Rear half of the gearbox that drives a dancing toy. All shafts lie on its joint with the front half. Sizes are x from the middle, y above the soles and z backward from the joint.

- Motor: 20 x 15 x 25 mm, upright, y 139 to 164, shaft down. It gets warm, and its two leads leave at the top.
- Gear pins: 2 x 24 mm, across, at y 125.5, 115 and 104. Gears fill x ±10.1 and reach 9.9 mm from the crankshaft.
- Crankshaft: 7.4 mm journals at y 92, out to x ±20. A held leg loads its crank with about 40 N in mid stroke.
- Guide pin: 2.8 mm at y 170.5, supported out to x ±26.3.
- Front half: 2.3 mm screws at (±14.8, 155) and (0, 77.2), with 4.7 mm sockets 1.2 mm deep.
- Toy's back: 4.4 mm spigots on 4.8 mm bosses at (±16, 100.5) and (±16, 144), seat at z 18.5. Screws come from the front.
- 200,000 a year.

Since every shaft lies on the joint, each bearing can be half a round seat in each half. The piece then pulls straight from a two-plate mould, and the whole train is laid in from the front. ABS is stiff enough for these loads at 1.2 mm of wall, and cheap.

The seats are 2.04 mm for the gear pins and 7.55 mm for the turning journals. The journals and the guide pin stick out past the side walls, so half-round bosses carry them to x ±19.75 and ±26.3.

Four hollow feet reach back to z 18.5. A screwdriver goes down each foot from the front to a floor that takes the screw head, and a 4.7 mm socket below finds the spigot. Webs tie each foot to the side wall, because a slender tube would bend as the cranks push.

The seat of each foot is too small as drawn, and needs a wider boss. A 4.8 mm boss would meet the rim of a 4.7 mm socket on a ring 0.05 mm wide, or 0.75 mm². At 40 MPa that yields under 30 N, less than a screw's pull, and the foot would sink 0.1 mm onto the spigot's end. The designer of the toy's back is therefore asked to make these four bosses 6 mm across and to leave their spigots at 4.4 mm. That must be done before the pieces are made. The foot's end is 7.25 mm across and covers such a boss, which gives each foot 11 mm², enough for about 440 N.

Two ribs support the motor's flat. A window of about 16 by 9 mm behind it lets out heat, and two notches at the top hold its leads.

The part in FreeCAD (millimetres):

```python
"""Gearbox back."""

import math
import FreeCAD as App
import Part
from FreeCAD import Vector


def sin(angle):
    return math.sin(math.radians(angle))


def cos(angle):
    return math.cos(math.radians(angle))


def tan(angle):
    return math.tan(math.radians(angle))


WALL = 1.5
PILOT = 1.8
CLEAR = 2.6
BOSS, SPIGOT, SPIGOT_LONG, LEAD_IN = 4.8, 4.4, 1.2, 0.4
WELL, WELL_BORE, WELL_FLOOR = 7.6, 5, 3.2
MODULE = 0.5
PINION_TEETH = 10
WHEEL_TEETH = (32, 34, 38)
GEAR_Y = -9.5
CRANK_Z = 92
AXLE_Z = [CRANK_Z + sum(MODULE * (PINION_TEETH + n) / 2 for n in WHEEL_TEETH[k:]) for k in range(3)]
PIN_D = 2
PIN_LONG = 24
CHAMBER = 10.2
CASE_DEEP = 11.5
CASE_WALL = 1.2
MOTOR_Z = AXLE_Z[0] + 13.5
MOTOR_W = 20
MOTOR_T = 15
MOTOR_LONG = 25
CRANK_X = 20
CRANK_HUB = 7.4
GUIDE_Z = 170.5
GUIDE_D = 2.8
CASE_SCREWS = [(14.8, 155), (-14.8, 155), (0, 77.2)]
CASE_MOUNTS = [(s * 16, y) for y in (100.5, 144) for s in (1, -1)]
MOUNT_SEAT = 9  # where the feet stand on the toy's back, from the toy's own joint, which lies 9.5 mm (GEAR_Y) behind the gearbox's
BOOT_X = 28
LEG_T = 3
LEG_FLOAT = 0.2  # on each side


def placed(shape, *places):
    """A copy of the shape at each (x, y)."""
    return [shape.translated(Vector(x, y, 0)) for x, y in places]


def peg(d, z0, z1, draft=0.5):
    """A round peg, or the pin that cores a hole: d across at z0, narrowing toward z1 by the draft."""
    long, base = abs(z1 - z0), Vector(0, 0, min(z0, z1))
    if not draft:
        return Part.makeCylinder(d / 2, long, base)
    r0, r1 = d / 2, d / 2 - long * tan(draft)
    if z1 < z0:
        r0, r1 = r1, r0
    return Part.makeCone(r0, r1, long, base)


def rectangle(wide, long, z, r=0.0):
    """A rectangle round the Z axis, with corners of radius r."""
    x, y = wide / 2 - r, long / 2 - r
    corners = [Vector(x, y, z), Vector(-x, y, z), Vector(-x, -y, z), Vector(x, -y, z)]
    if not r:
        return Part.makePolygon(corners + corners[:1])
    arcs = [Part.makeCircle(r, c, Vector(0, 0, 1), 90 * k, 90 * k + 90) for k, c in enumerate(corners)]
    edges = []
    for a, b in zip(arcs, arcs[1:] + arcs[:1]):
        edges += [a, Part.makeLine(a.Vertexes[-1].Point, b.Vertexes[0].Point)]
    return Part.Wire(edges)


def block(wide, long, z0, z1, r=0.0, draft=0.5):
    """A block with corners of radius r: wide by long at z0, narrowing toward z1 by the draft."""
    less = abs(z1 - z0) * tan(draft)
    top = rectangle(wide - 2 * less, long - 2 * less, z1, r - less if r else 0)
    return Part.makeLoft([rectangle(wide, long, z0, r), top], True, True)


def sideways(curve, corners, wide=140):
    """An outline of (Y, Z), a smooth curve closed by way of the corners, drawn right across along X."""
    points = [Vector(-wide / 2, y, z) for y, z in curve]
    corners = [Vector(-wide / 2, y, z) for y, z in corners]
    parameters = [0.0]
    for a, b in zip(points, points[1:]):
        parameters.append(parameters[-1] + (b - a).Length)
    spline = Part.BSplineCurve()
    spline.interpolate(Points=points, Parameters=parameters)
    lines = Part.makePolygon([points[-1], *corners, points[0]])
    return Part.Face(Part.Wire([spline.toShape(), *lines.Edges])).extrude(Vector(wide, 0, 0))


def turned(points, axis):
    """Half a body of revolution, standing on the parting plane."""
    points = [Vector(x, y, 0) for x, y in points]
    return Part.Face(Part.makePolygon(points + points[:1])).revolve(Vector(0, 0, 0), axis, 180)


def trough(d, x0, x1, draft=2):
    """Half a cylinder along X on the parting plane, with drafted ends: a bearing seat, or the boss round it."""
    less = d / 2 * tan(draft)
    return turned([(x0, 0), (x1, 0), (x1 - less, d / 2), (x0 + less, d / 2)], Vector(1, 0, 0))


def spigot():
    """The end of a boss that crosses the parting and locates the other half."""
    end = -SPIGOT_LONG
    body = peg(SPIGOT, 0, end + LEAD_IN).fuse(peg(SPIGOT - 0.02, end + LEAD_IN, end, 45))
    return body.cut(peg(PILOT, 0, end, 0))


MOTOR_TOP = MOTOR_Z + MOTOR_LONG


def gearbox_skin():
    side, foot, bearing = CHAMBER + CASE_WALL + 0.1, MOUNT_SEAT - GEAR_Y, BOOT_X - LEG_T / 2 - LEG_FLOAT
    y0, y1 = 70, GUIDE_Z - 1
    skin = block(2 * side, y1 - y0, 0, CASE_DEEP).translated(Vector(0, (y0 + y1) / 2, 0))
    curve = [(CRANK_Z - CASE_DEEP * (cos(a) - 0.02 * sin(2 * a)), (CASE_DEEP + 0.3) * sin(a)) for a in range(0, 91, 15)]
    skin = skin.common(sideways(curve, [(GUIDE_Z, CASE_DEEP + 0.3), (GUIDE_Z, 0)]))
    skin = skin.multiFuse(placed(trough(4.4, -PIN_LONG / 2 - 1.3, PIN_LONG / 2 + 1.3), *((0, z) for z in AXLE_Z)))
    skin = skin.fuse(trough(CRANK_HUB + 2.8, 0.25 - CRANK_X, CRANK_X - 0.25).translated(Vector(0, CRANK_Z, 0)))
    skin = skin.fuse(trough(GUIDE_D + 3.2, -bearing, bearing).translated(Vector(0, GUIDE_Z, 0)))
    for x, y in CASE_SCREWS:
        skin = skin.fuse(peg(BOSS + 0.6, 0, 6.5, 1).translated(Vector(x, y, 0)))
        skin = skin.fuse(block(4, 3.4, 0, 2.8).translated(Vector(0.8 * x, y + 2.6 * (x == 0), 0)))
    # four hollow feet, each tied to the side wall over its whole depth and to its neighbour by a rib
    for x, y in CASE_MOUNTS[::2]:
        skin = skin.multiFuse([
            block(2 * x, 4, 0, CASE_DEEP - 0.2).translated(Vector(0, y, 0)),
            block(2 * x, 1.2, 0, foot - WELL_FLOOR).translated(Vector(0, y, 0)),
        ])
    skin = skin.multiFuse(placed(peg(WELL + 0.3, 0, foot, 1), *CASE_MOUNTS))  # its end covers the 6 mm boss asked of the toy's back
    skin = skin.cut(placed(peg(SPIGOT + 0.3, foot, foot - SPIGOT_LONG - 0.1), *CASE_MOUNTS))
    return skin.removeSplitter()


def gearbox_room():
    deep, floor = CASE_DEEP - CASE_WALL, MOUNT_SEAT - GEAR_Y - WELL_FLOOR
    y0, y1 = 70, MOTOR_Z - WALL
    room = block(2 * (CHAMBER + 0.08), y1 - y0, 0, deep).translated(Vector(0, (y0 + y1) / 2, 0))
    curve = [(CRANK_Z - (deep + 0.1) * (cos(a) - 0.01 * sin(2 * a)), (deep + 0.2) * sin(a)) for a in range(0, 91, 15)]
    room = room.common(sideways(curve, [(GUIDE_Z, deep + 0.2), (GUIDE_Z, 0)]))
    motor = block(MOTOR_W + 0.2, MOTOR_LONG + 0.25, 0, deep).translated(Vector(0, MOTOR_Z + MOTOR_LONG / 2, 0))
    # ribs on the motor's flats
    motor = motor.cut(placed(block(30, 1.1, MOTOR_T / 2 + 0.05, 14, draft=-1), (0, MOTOR_Z + 5), (0, MOTOR_TOP - 5)))
    room = room.fuse(motor)
    room = room.fuse(turned([
        (0, MOTOR_Z - 3), (3.05, MOTOR_Z - 2.8), (3.05, MOTOR_TOP),
        (5.1, MOTOR_TOP), (5.1, MOTOR_TOP + 2.2), (0, MOTOR_TOP + 2.4),
    ], Vector(0, -1, 0)))
    room = room.fuse(block(MOTOR_W - 0.8, 4.2, 0, deep).translated(Vector(0, MOTOR_TOP + 1.6, 0)))
    room = room.multiFuse(placed(trough(PIN_D + 0.04, -PIN_LONG / 2 - 0.2, PIN_LONG / 2 + 0.2), *((0, z) for z in AXLE_Z)))
    room = room.fuse(trough(CRANK_HUB + 0.15, -CRANK_X, CRANK_X, 3).translated(Vector(0, CRANK_Z, 0)))
    room = room.fuse(trough(GUIDE_D + 0.1, -BOOT_X, BOOT_X, 3).translated(Vector(0, GUIDE_Z, 0)))
    room = room.multiFuse(placed(peg(PILOT, 0, 7), *CASE_SCREWS))
    # notches in which the motor's leads are laid
    room = room.fuse(block(2 * CHAMBER + 4, 1.5, 0, 2, draft=3).translated(Vector(0, MOTOR_TOP + 1.2, 0)))
    # lets the motor's heat out
    room = room.fuse(block(MOTOR_W - 3, 10, 0, CASE_DEEP + 0.3, 2, 3).translated(Vector(0, MOTOR_Z + MOTOR_LONG / 2 + 0.5, 0)))
    room = room.multiFuse(
        placed(peg(WELL_BORE + 0.3, 0, floor, 1), *CASE_MOUNTS)
        + placed(peg(CLEAR, floor, floor + WELL_FLOOR - SPIGOT_LONG + 0.2, 0), *CASE_MOUNTS)
    )
    return room.removeSplitter()


result = gearbox_skin().cut(gearbox_room()).multiFuse(placed(spigot(), *CASE_SCREWS)).removeSplitter()
Part.show(result)
```
